Two of these blades form a propeller that turns clockwise, seen from above, on a crop-spraying drone. Each swings for folding on an 8 mm shoulder screw 36 mm from the shaft, between two 26 mm friction washers 7.2 mm apart; a post on the hub, 28 mm wide, ends 18 mm inward of the screw. The next rotor's shaft is 868 mm away, so nothing may pass 425 mm from its own shaft. The pair must lift 73 N in hover near 2,400 rpm on about 3.2 N m, and 132 N at 3,300 rpm, in rain, grit and farm chemicals. Yearly need: 90,000.

Disc area saves power, so the blade runs to 419 mm from the shaft, 6 mm inside the limit. Pitch is 229 mm, the chord reaches 75 mm and the camber is 6 %; the lift is an estimate to be tested.

A twisted shape in these numbers calls for injection moulding, in PA6-GF30. Thickness falls from 4.5 mm to 1.6 mm at the tip, and the edges are 0.8 mm blunt so that the mould fills.

The pull of rotation governs the root. About 80 g centred 214 mm out at 3,300 rpm gives 2.0 kN. Across the pivot hole some 128 mm² remains: 16 MPa. A plain step from the root down to the blade would leave a neck of some 88 mm² at 23 MPa, and its sharp corner can more than double that stress. So both faces of the root slope down to the blade at 15°, over some 5 mm where the blade is thickest and up to 10 mm toward its edges. Where the slope runs out the blade is weakest, with some 100 mm²: 20 MPa, about a fifth of what moist PA6-GF30 bears. The root is 7.2 mm thick to fill the gap between the washers, with pockets that keep its walls near the blade's thickness, save for some 6.5 mm where the slope begins. Its end has 13 mm corners and stays within 16 mm of the screw, so it clears the post by 2 mm as it swings.

The blade rises 1.2° toward the tip, so that the pull offsets part of the lift's bending.

CAD program (build123d, mm):

```python
"""Blade CW."""

from math import pi, radians, tan
from build123d import *

def both_y(half):
    """An outline from its half on +y."""
    return [*half, *((c[0], -c[1], *c[2:]) for c in reversed(half))]


CUT = Mode.SUBTRACT
DRAFT = 1.5
PIN_DRAFT = 0.6
PROP_D, PROP_PITCH, PIVOT_X, PIVOT_D = 838, 229, 36, 8
ROOT_THICK = 7.2
ROOT_WIDTH = 30
ROOT_SLOPE = [(20, 0), (24, 0), (36, 3.2)]  # from the pivot, and how far the root has drawn in: 15° down into the blade, for a sharp step would double the neck's stress
BLADE_LAND, BLADE_CONING = 0.8, 1.2  # blunt edges and a thick tip let the mould fill
BLADE = [  # from the pivot, leading edge, trailing edge, thickness, share of the full pitch
    (17, 13, -13, 4.5, 0), (30, 14, -15, 4.5, 0.05), (46, 17, -23, 4.5, 0.3), (66, 22, -36, 4.5, 0.68), (90, 26, -45, 4.5, 1), (120, 27, -48, 4.5, 1), (160, 27, -47, 4.3, 1),
    (205, 26, -43, 4, 1), (250, 24, -39, 3.6, 1), (295, 21, -34, 3.1, 1), (335, 16, -29, 2.6, 1), (365, 10, -24, 2.1, 1), (PROP_D / 2 - PIVOT_X, -2, -19, 1.6, 1)]
CAMBER = 0.06  # of the chord: by estimate a rotor lifts 71 N at 2,400 rpm on 3.1 N m, and 135 N at 3,300 rpm
AEROFOIL = [(0, 0, 0), (0.08, 0.36, 0.58), (0.3, 0.94, 1), (0.65, 0.83, 0.68), (1, 0, 0)]  # shares of chord, camber and thickness
AEROFOIL_KNOTS = [0, 0.22, 0.5, 0.78, 1]


def outline(corners, inset=0):
    """The face inside rounded corners, with every side moved in by inset."""
    points, bends = [Vector(c[0], c[1]) for c in corners], []
    for k, corner in enumerate(corners):
        come, go = (points[k] - points[k - 1]).normalized(), (points[(k + 1) % len(points)] - points[k]).normalized()
        tip = points[k] + Vector(-come.Y - go.Y, come.X + go.X) * (inset / (1 + come.dot(go)))
        radius = corner[2] if len(corner) > 2 else 0
        radius = radius and max(radius - (inset if come.cross(go).Z > 0 else -inset), 0.4)
        reach = radius * tan(radians(come.get_angle(go)) / 2)
        bends.append((tip - come * reach, come, tip + go * reach))
    edges = []
    for (start, way, end), (following, _, _) in zip(bends, bends[1:] + bends[:1]):
        if (end - start).length > 1e-6:
            edges.append(Edge.make_tangent_arc(start, way, end))
        edges.append(Edge.make_line(end, following))
    return Face(Wire(edges))


def skin(sections):
    """A solid ruled through (corners, height, inset)."""
    return Solid.make_loft([Pos(0, 0, z) * outline(corners, inset).outer_wire() for corners, z, inset in sections], ruled=True)


def block(corners, z0, z1, edge=0, inset=0, draft=DRAFT):
    """An outline drawn from z0 to z1, narrowing by the draft, with its far edge rounded."""
    if draft:
        solid = skin([(corners, z0, inset), (corners, z1, inset + abs(z1 - z0) * tan(radians(draft)))])
    else:
        solid = Solid.extrude(Pos(0, 0, z0) * outline(corners, inset), (0, 0, z1 - z0))
    return solid.fillet(edge, solid.edges().group_by(Axis.Z)[-1 if z1 > z0 else 0]) if edge else solid


def cushion(corners, half, edge=0, inset=0):
    """An outline drawn to both sides of a parting at z = 0."""
    return block(corners, 0, half, edge, inset).fuse(block(corners, 0, -half, edge, inset))


def turned(profile, inset=0):
    """A profile revolved about z."""
    return Solid.revolve(Plane.XZ * outline(profile, inset), 360, Axis.Z)


def peg(d, z0, z1, draft=PIN_DRAFT):
    """A boss or core pin, d across at z0 and narrowing toward z1."""
    return turned([(0, z0), (d / 2, z0), (d / 2 - abs(z1 - z0) * tan(radians(draft)), z1), (0, z1)])


def mean_lines(spin):
    """At each station: the cambered line from the leading to the trailing edge, and the thickness."""
    lines = []
    for x, lead, trail, thick, share in BLADE:
        slope, lift, chord = share * PROP_PITCH / (2 * pi * (x + PIVOT_X)), max(x - BLADE[1][0], 0) * tan(radians(BLADE_CONING)), lead - trail
        lines.append(([Vector(x, spin * (lead - at * chord), lift + (lead - at * chord) * slope + arch * share * CAMBER * chord) for at, arch, _ in AEROFOIL], thick))
    return lines


def aerofoil(line, thick):
    back, face = ([middle + Vector(0, 0, side * (BLADE_LAND + full * (thick - BLADE_LAND)) / 2) for middle, (_, _, full) in zip(line, AEROFOIL)] for side in (1, -1))
    return Wire([Edge.make_spline(back, parameters=AEROFOIL_KNOTS), Edge.make_line(back[-1], face[-1]), Edge.make_spline(face, parameters=AEROFOIL_KNOTS), Edge.make_line(face[0], back[0])])


spin = -1

half = ROOT_WIDTH / 2
root = both_y([(25, half, 4), (-half, half, half - 2)])
shoulder = [(half - 0.9, 0), (half - 1, ROOT_THICK / 2 - 0.1), (1 - half, ROOT_THICK / 2 - 0.1)]  # half the slope's section, in y and z
with BuildPart() as wing:
    add(Solid.make_loft([aerofoil(*station) for station in mean_lines(spin)]))
    add(cushion(root, ROOT_THICK / 2, 1))
    add(Plane.YZ * skin([([*shoulder, *((-y, -z) for y, z in shoulder)], x, inset) for x, inset in ROOT_SLOPE]))
    add([block(root, side * ROOT_THICK / 2, side * 2, inset=3) - peg(PIVOT_D + 7, 0, side * ROOT_THICK, DRAFT) for side in (1, -1)], mode=CUT)
    add(peg(PIVOT_D + 0.25, -ROOT_THICK / 2, ROOT_THICK / 2, -PIN_DRAFT), mode=CUT)

result = wing.part
```
